One handle of a bolt cutter needs a head that carries an adjustable link to its jaw. From the centre bolt (7.9 mm journal), x toward the grips, the head turns in an 8.3 mm fork slot whose floor is 11 mm away; the link, with 8.3 mm between its sides and reaching 8.4 mm round its pivot, hangs on a 5 mm rivet at (40, 26) and is swung outward by up to 5 degrees as the edges wear. An M8 screw at x = 14, in the link's bridge (x = 6 to 22, its underside at y = 32), presses inward with 9 kN, its tip at y = 25.5, and an M6 x 12 lock screw at x = 32.3, with its 3 mm washer seated at y = 34.3, must thread into the head. The tube starts at (54.5, 26.5), splayed 5 degrees outward, with a flat-oval bore 18.4 x 9 mm and 35 mm deep, to be secured without welding; the other handle's stop faces y = 0 from x = 40 to 48; 50,000 a year, outdoors.

Eye, web and shank pass load to one another and can't be welded, so they are a single C45 drop forging, toughened to 30 HRC and powder coated. The coat goes on before the machining: at some 0.08 mm a face, it would narrow the eye's 8 mm hole to 7.84 mm, less than its journal, and take up half the play in the gaps. The machined faces stay bare and are greased. The shank isn't machined, so it is masked: coated, it would be 9.16 mm thick, too much for the tube's 9 mm bore.

Eye and web must both run in 8.3 mm gaps. They are forged over size and milled on both faces to 8 mm, in seats 20 mm wide that clear the link's outline. The eye's 9.2 mm radius clears the slot floor by 1.8 mm.

The M8 screw bears on a 10 mm spot-faced flat at y = 25.5. Its chamfered tip covers about 36 mm², so 9 kN presses with 250 MPa while the screw stands square to the flat, which the toughened steel carries. Once the link is swung out, the screw tilts with it and bears on the rim of its tip, which dents the flat by about 0.1 mm under full load; the screw must then be turned up again.

The lock screw's hole is tapped from the web's edge. The edge is cut down to y = 33.5, 0.8 mm clear of the washer, so the washer pulls on the link alone. An M6 thread in an 8 mm web leaves 1 mm on each side, the head's thinnest place.

The shank fills the tube and has a 2 mm hollow for a dent. The stop lug's face lies on y = 0.

The model, in FreeCAD:

```python
"""Adjuster head."""

import math

import FreeCAD as App
import Part
from FreeCAD import Vector

SPLAY = 5  # of each handle
DRAFT, EDGE_R, BLEND, RIB_SLOPE = 5, 1, 1.5, 25
STOCK = 1
JAW_T = 8
CHEEK_T = 4
SLOT_W = 8.3
FORK_T = SLOT_W + 2 * CHEEK_T
JOINT_HOLE = 8
BOSS_R = 9.2
MOUTH = (54.5, 26.5)  # where a tube meets its head
ADJUSTER_T, EYE_BOSS_T = 16, 10.6  # as forged
WEB_BACK, EYE_BACK = 26.5, 34.5  # the web's edge under the bridge and round the rivet
ADJUSTER = [(0, 0, 0), (-7.6, 4.3, 4), (-3.5, 13.3, 14), (5.5, 17.3, 2), (7, WEB_BACK, 4), (24, WEB_BACK, 2), (27, EYE_BACK, 2),
            (40.5, EYE_BACK, 3), (43.5, 35.3, 4), (53.6, 36.7, 2), (55.4, 16, 2), (48.9, 13.5, 6), (47.9, 0, 1.5), (39.8, 0, 1.5),
            (38.8, 2, 1.5), (26.8, 2, 2), (24, -2.2, 3), (8, -2.2, 1)]
ADJUSTER_RIB = [(0.5, 8, 3.5), (47, 9.5, 4), (52, 18, 3), (66.5, 19.3, 3.5), (65, 37.2, 3.5), (47.8, 35.7, 3), (49.2, 17.6, 10), (0.5, 16.6, 3.5)]
ADJUSTER_WEB = [(-60, 0, 0), (60, 0, 0), (60, JAW_T / 2 + STOCK, 0), (3.8, JAW_T / 2 + STOCK, 4), (-3.5, 2.3, 4), (-60, 2.3, 0)]
SEAT_D, LINK_SEAT = 20, [(0, 26.5), (39.5, 26.5)]  # milled seats of the eye and the link, clear of its outline
RIVET_AT = (40, 26)
RIVET_HOLE = 5.1
BRIDGE_FROM = -34
BRIDGE_TO = -18
LOCK_X = -7.7
ADJUST_X = (BRIDGE_FROM + BRIDGE_TO) / 2
ANVIL_Y, ANVIL_D = -0.5, 10  # the flat on the web that the adjusting screw bears on
LOCK_FACE_Y = 7.5  # the web is spot-faced clear of the washer
LOCK_M = 6
LOCK_TAP_Y = -4.5
LOCK_DRILL = 5
LOCK_DRILL_Y = -7
TUBE_W = 22.4
TUBE_H = 13
TUBE_WALL, SHANK_L, DENT_AT, DENT_R, DENT_DEPTH = 2, 35, 17, 8, 2


def leave_eye(inside, outside, radius):
    """Where a line from inside the eye to outside it crosses the eye's edge."""
    along = outside - inside
    a, b, c = along.dot(along), inside.dot(along), inside.dot(inside) - radius**2
    t = (-b + math.sqrt(b**2 - a * c)) / a
    return inside + along * t


def eye_blend(inside, outside, eye, radius, side):
    """Start, middle and end of the arc from the eye into a line that leaves it; side is 1 for its left, -1 for its right."""
    across = Vector(0, 0, side).cross(outside - inside).normalize() * radius
    centre = leave_eye(inside + across, outside + across, eye + radius)
    on_eye = centre * (eye / (eye + radius))
    on_line = centre - across
    middle = centre + (on_eye + on_line - centre * 2).normalize() * radius
    return on_eye, middle, on_line


def bend(before, corner, after, radius):
    """Start, middle and end of the arc that rounds a corner."""
    u = (before - corner).normalize()
    v = (after - corner).normalize()
    half_angle = u.getAngle(v) / 2
    reach = radius / math.tan(half_angle)
    middle = corner + (u + v).normalize() * (radius / math.sin(half_angle) - radius)
    return corner + u * reach, middle, corner + v * reach


def outline(corners, eye=0):
    """The edges, counterclockwise, of a polygon with rounded corners, blended into a round eye of this radius at the origin."""
    points = [Vector(x, y, 0) for x, y, _ in corners]
    radii = [radius for _, _, radius in corners]
    if eye:
        first = eye_blend(points[1], points[2], eye, radii[1], 1)
        last = eye_blend(points[-1], points[-2], eye, radii[-1], -1)
        arcs = [bend(points[i + 1], points[i], points[i - 1], radii[i]) for i in range(len(points) - 2, 1, -1)]
        arcs += [first[::-1], (first[0], Vector(0, -eye, 0), last[0]), last]
    else:
        count = len(points)
        arcs = [bend(points[i - 1], points[i], points[(i + 1) % count], radii[i]) for i in range(count)]

    edges = []
    for arc, following in zip(arcs, arcs[1:] + arcs[:1]):
        if not arc[0].isEqual(arc[2], 1e-6):
            edges.append(Part.Arc(*arc).toShape())
        if not arc[2].isEqual(following[0], 1e-6):
            edges.append(Part.LineSegment(arc[2], following[0]).toShape())
    return edges


def round_top(pad, height, radius):
    return pad.makeFillet(radius, [e for e in pad.Edges if all(v.Z > height - 1e-4 for v in e.Vertexes)])


def drafted(edges, height, slope=DRAFT, edge=0):
    """A pad whose sides lean in, with a rounded top edge."""
    lean = height * math.tan(math.radians(slope))
    top = []
    for side in edges:
        start, end = side.ParameterRange
        points = []
        for t in (start, (start + end) / 2, end):
            inward = Vector(0, 0, 1).cross(side.tangentAt(t))
            points.append(side.valueAt(t) + inward * lean + Vector(0, 0, height))
        if isinstance(side.Curve, Part.Line):
            top.append(Part.LineSegment(points[0], points[2]).toShape())
        else:
            top.append(Part.Arc(*points).toShape())
    pad = Part.makeLoft([Part.Wire(edges), Part.Wire(top)], True, True)
    if edge:
        pad = round_top(pad, height, edge)
    return pad


def slot(length, width):
    """A face with round ends, along x and centred on the origin."""
    r = width / 2
    x = length / 2 - r
    return Part.Face(Part.Wire([
        Part.LineSegment(Vector(-x, -r, 0), Vector(x, -r, 0)).toShape(),
        Part.Arc(Vector(x, -r, 0), Vector(x + r, 0, 0), Vector(x, r, 0)).toShape(),
        Part.LineSegment(Vector(x, r, 0), Vector(-x, r, 0)).toShape(),
        Part.Arc(Vector(-x, r, 0), Vector(-x - r, 0, 0), Vector(-x, -r, 0)).toShape(),
    ]))


def along_x(face, start, length):
    """Turns a face's x and y to y and z, and extrudes it along x."""
    face.Placement = App.Placement(Vector(start, 0, 0), App.Rotation(Vector(1, 1, 1), 120))
    return face.extrude(Vector(length, 0, 0))


def at_mouth(part):
    """Puts a part where the tube meets the head, x along the tube."""
    return part.rotated(Vector(0, 0, 0), Vector(0, 0, 1), SPLAY).translated(Vector(MOUTH[0], MOUTH[1], 0))


def dent(radius):
    ball = Part.makeSphere(radius).rotated(Vector(0, 0, 0), Vector(0, 1, 0), 90)
    return ball.translated(Vector(DENT_AT, 0, DENT_DEPTH - DENT_R - TUBE_H / 2))


def half_shank():
    # Fills the tube's mouth
    lean = TUBE_H / 2 * math.tan(math.radians(2 * DRAFT))
    corners = [(-2, 0), (SHANK_L, 0), (SHANK_L - lean, TUBE_H / 2), (-2 + lean, TUBE_H / 2), (-2, 0)]
    side_view = Part.Face(Part.makePolygon([Vector(x, TUBE_W, z) for x, z in corners]))
    side_view = side_view.extrude(Vector(0, -2 * TUBE_W, 0))
    shank = along_x(slot(TUBE_W - 2 * TUBE_WALL, TUBE_H - 2 * TUBE_WALL), -2, SHANK_L + 2).common(side_view)
    end = max(shank.Faces, key=lambda face: face.CenterOfMass.x)
    return shank.makeFillet(2, [edge for edge in end.Edges if edge.CenterOfMass.z > 1])


def half_forging():
    """The upper half of a web inside the outline with a blended rib, a round boss and the shank, alike on both faces."""
    web_top = max(z for _, z, _ in ADJUSTER_WEB)
    rib = drafted(outline(ADJUSTER_RIB), ADJUSTER_T / 2 - web_top, RIB_SLOPE, BLEND)
    web = along_x(Part.Face(Part.Wire(outline(ADJUSTER_WEB))), -100, 200)
    half = web.fuse(rib.translated(Vector(0, 0, web_top)))
    rib_foot = [edge for face in half.Faces for wire in face.Wires if not wire.isSame(face.OuterWire) for edge in wire.Edges]
    half = half.makeFillet(BLEND, rib_foot)
    half = half.common(drafted(outline(ADJUSTER, BOSS_R - 0.3), FORK_T / 2))
    rim = [
        edge
        for face in half.Faces
        if min(v.Z for v in face.Vertexes) < 0.1
        for edge in face.Edges
        if min(v.Z for v in edge.Vertexes) > 1
    ]
    half = half.makeFillet(EDGE_R, rim)
    boss_h = EYE_BOSS_T / 2
    boss = Part.makeCone(BOSS_R, BOSS_R - boss_h * math.tan(math.radians(DRAFT)), boss_h)
    half = half.fuse(round_top(boss, boss_h, EDGE_R))
    return half.fuse(at_mouth(half_shank())).removeSplitter()


def bore(x, y, diameter, depth):
    """A cutter for the setting screws, from the floor at y outward along +y."""
    return Part.makeCylinder(diameter / 2, depth, Vector(RIVET_AT[0] + x, RIVET_AT[1] + y, 0), Vector(0, 1, 0))


(link_from, link_y), (link_to, _) = LINK_SEAT
eye_seat = Part.makeCylinder(SEAT_D / 2, JAW_T, Vector(0, 0, JAW_T / 2))
link_seat = slot(link_to - link_from + SEAT_D, SEAT_D).extrude(Vector(0, 0, JAW_T))
link_seat = link_seat.translated(Vector((link_from + link_to) / 2, link_y, JAW_T / 2))

half_head = half_forging().cut(eye_seat).cut(link_seat)
head = half_head.fuse(half_head.mirror(Vector(0, 0, 0), Vector(0, 0, 1))).removeSplitter()
head = head.cut(at_mouth(dent(DENT_R + TUBE_WALL)))  # the hollow that the tube is dented into
head = head.cut(Part.makeCylinder(JOINT_HOLE / 2, 2 * FORK_T, Vector(0, 0, -FORK_T)))
head = head.cut(Part.makeCylinder(RIVET_HOLE / 2, 2 * FORK_T, Vector(RIVET_AT[0], RIVET_AT[1], -FORK_T)))
head = head.cut(bore(ADJUST_X, ANVIL_Y, ANVIL_D, 5))
for d, floor in ((SEAT_D, LOCK_FACE_Y), (LOCK_DRILL, LOCK_DRILL_Y), (LOCK_M, LOCK_TAP_Y)):  # the lock screw's thread
    head = head.cut(bore(LOCK_X, floor, d, 20))

result = head.removeSplitter()
Part.show(result)
```
